An upright rail on each side of a switchboard's bus carries the brackets of nine breakers, about 33 kg. One piece must suit both sides.

Heights are in mounting units of 34.925 mm above the lower of two cross supports; depths are forward from the supports' faces; widths from the centre line. The supports, at heights 0 and 34, have M8 threads 242 out. Breakers fill units 1 to 33. Their brackets need a seat 119 forward, with M6 threads 210 out, at the middle of any unit. A plastic shield covers the next four units, with a tab 13.6 high at the middle of each, which must enter the rail's side, 222 out, between 101 and 105 forward.

Handles are pushed sideways with 48 N, 264 forward. A stay at each support takes this, by an M6 screw from outside, 225 out and 68 forward. Indoors; 2,000 a year.

Seat and foot lie 119 mm apart and to opposite sides of the web, so the section is a Z: a 30 mm flange inward for the brackets, a 30 mm foot outward on the supports.

It is laser-cut and bent from 3 mm galvanised steel. At this thickness an M6 screw finds three full turns in the plain sheet, so the 38 bracket threads need no collars.

The rail is 38 units long, 1327 mm: 32 for the breakers, four above for the shield, and two below. Every unit has a 14 mm square slot in the web, so the shield's tabs fit either way up.

For the other side the rail is turned end over end. The supports don't lie evenly about its middle, so the 9 mm foot holes and 7 mm stay holes are each made at four heights, of which two are used. The bracket flange's edge is notched between units, 7 mm deep, into chamfered teeth.

The part in FreeCAD (millimetres):

```python
"""Z rail. A chamfered tooth, a screw hole and a slot at every mounting unit. From the outer face of its web, the underside of its foot and its middle, 18 units above the lower support; forward is -Y."""

import FreeCAD as App
import Part
from FreeCAD import Vector

POST_T = 3
CLEAR_6 = 7
TAP_6 = 6
CLEAR_8 = 9
UNIT = 1.375 * 25.4  # mounting unit X
ROWS_TOP, ROW_UNITS = 1712, 32
ROWS_BOTTOM = ROWS_TOP - ROW_UNITS * UNIT
CROSS_Y = 260
CROSS_Z = (ROWS_BOTTOM - UNIT, ROWS_TOP + UNIT)
RAIL_X, RAIL_Y, RAIL_FLANGE, RAIL_UNITS = 225, 141, 30, 38
RAIL_Z = ROWS_BOTTOM + (RAIL_UNITS / 2 - 2) * UNIT  # its middle
RAIL_SCREW_X, RAIL_FOOT_X, RAIL_SLOT_Y, RAIL_SLOT, RAIL_TOOTH, TOOTH_CHAMFER = 210, 242, 162, 14, 7, 3
STAY_TOP_Y = 192
BOTH = (-1, 1)
THROUGH = POST_T + 2  # cuts start 1 outside the sheet and end 1 beyond it


def mirrored(places):
    """Places to both sides of a middle, so that a piece fits either way up."""
    return sorted({round(s * p, 3) for p in places for s in BOTH})


def prism(points, way):
    """Extrudes a closed polygon."""
    return Part.Face(Part.makePolygon(points + points[:1])).extrude(way)


def bend(sheet, corner, radius):
    """Rounds the upright edge at a corner of the section."""
    x, y = corner
    edges = [e for e in sheet.Edges
             if e.BoundBox.ZLength > UNIT
             and abs(e.CenterOfMass.x - x) < 0.01 and abs(e.CenterOfMass.y - y) < 0.01]
    return sheet.makeFillet(radius, edges)


UNIT_Z = [(k + 0.5 - RAIL_UNITS / 2) * UNIT for k in range(RAIL_UNITS)]  # from the rail's middle

top, feet = RAIL_Y - CROSS_Y, mirrored(z - RAIL_Z for z in CROSS_Z)
flank = [(-1, RAIL_SLOT / 2 + TOOTH_CHAMFER + 1), (TOOTH_CHAMFER, RAIL_SLOT / 2), (RAIL_TOOTH, RAIL_SLOT / 2)]

# The folded sheet, with one thickness inside its bends
near = [(-RAIL_FLANGE, top), (0, top), (0, -POST_T), (RAIL_FLANGE, -POST_T)]
far = [(-RAIL_FLANGE, top + POST_T), (-POST_T, top + POST_T), (-POST_T, 0), (RAIL_FLANGE, 0)]
length = RAIL_UNITS * UNIT
rail = prism([Vector(x, y, -length / 2) for x, y in near + far[::-1]], Vector(0, 0, length))
for inner, outer in ((far[1], near[1]), (near[2], far[2])):
    rail = bend(rail, inner, POST_T)
    rail = bend(rail, outer, 2 * POST_T)

cuts = []

# Gaps between the teeth
for z in UNIT_Z[:-1]:
    gap = [Vector(u - RAIL_FLANGE, top - 1, z + UNIT / 2 + s * v) for s in BOTH for u, v in flank[::-s]]
    cuts.append(prism(gap, Vector(0, THROUGH, 0)))

# Screw holes in the flange and slots in the web
for z in UNIT_Z:
    cuts.append(Part.makeCylinder(TAP_6 / 2, THROUGH, Vector(RAIL_SCREW_X - RAIL_X, top - 1, z), Vector(0, 1, 0)))
    corner = Vector(-POST_T - 1, RAIL_SLOT_Y - CROSS_Y - RAIL_SLOT / 2, z - RAIL_SLOT / 2)
    cuts.append(Part.makeBox(THROUGH, RAIL_SLOT, RAIL_SLOT, corner))

# Holes in the foot and for the stays in the web
for z in feet:
    cuts.append(Part.makeCylinder(CLEAR_8 / 2, THROUGH, Vector(RAIL_FOOT_X - RAIL_X, -POST_T - 1, z), Vector(0, 1, 0)))
    cuts.append(Part.makeCylinder(CLEAR_6 / 2, THROUGH, Vector(-POST_T - 1, STAY_TOP_Y - CROSS_Y, z), Vector(1, 0, 0)))

result = rail.cut(cuts)
Part.show(result)
```
